- Leads climb from a battery-powered bed mover's low deck into its column. This part holds them beside the column's side plate, off the battery below and the moving lift carriage above.
- Datum: the side plate's inner face (5 mm weldable steel). The leads rise in one row, 13 mm off it.
- Lead diameters and places along the row, from its middle: 11 mm at −19, 4.5 at −7, 4 at −1, 4 at +7 and 6.2 at +20. The right side lacks the last one.
- Edges must not chafe the leads. The stock oval grommet fits a 17 × 55 mm hole in 2 mm sheet, leaves 12 × 50 mm open, and its lips cover 2.5 mm round the hole.
- Indoors, sometimes damp. 240 a year.

The row of leads spans 24.5 + 23.1 = 47.6 mm, and the thickest is 11 mm, so all five pass the stock grommet's 12 × 50 mm opening. That settles the hole at 17 × 55 mm and the sheet at 2 mm.

The guide is a flat piece of S235, laser-cut and welded by one long edge to the side plate, then coated with the frame. It needs no fold and no screws, because it carries only the leads.

The hole's middle lies 13 mm from the welded edge. This leaves 4.5 mm of metal beside the hole: 2.5 mm under the grommet's lip and 2 mm for the weld. The rim is 5 mm at the ends, which makes the plate 26 × 65 mm. The two free corners are rounded to 10 mm, since hands and leads pass them during assembly.

CAD program (build123d, mm):

```python
"""Cable guide. The origin is the hole's middle, on the sheet's lower face; the side plate's inner face lies at x = 13, and the row of leads runs along y."""

from build123d import *

SHEET = 2
PLATE = 5
HALF = 130
INNER = HALF - PLATE
OVAL = (17, 55)
OVAL_X = 112
GUIDE_RIM = 5


def outline(corners, plane=Plane.XY):
    """A polygon of (x, y) or (x, y, radius) corners."""
    with BuildSketch() as shape:
        Polygon(*[corner[:2] for corner in corners], align=None)
        for x, y, radius in (corner for corner in corners if len(corner) > 2):
            fillet(shape.vertices().sort_by_distance((x, y, 0))[0], radius)
    face = shape.sketch.face()
    return plane * (face if face.normal_at().Z > 0 else -face)


root, half = INNER - OVAL_X, OVAL[1] / 2 + GUIDE_RIM
with BuildPart() as guide:
    with BuildSketch():
        add(outline([(root, -half), (root, half), (-root, half, 10), (-root, -half, 10)]))
        SlotOverall(*OVAL[::-1], rotation=90, mode=Mode.SUBTRACT)
    extrude(amount=SHEET)

result = guide.part
```
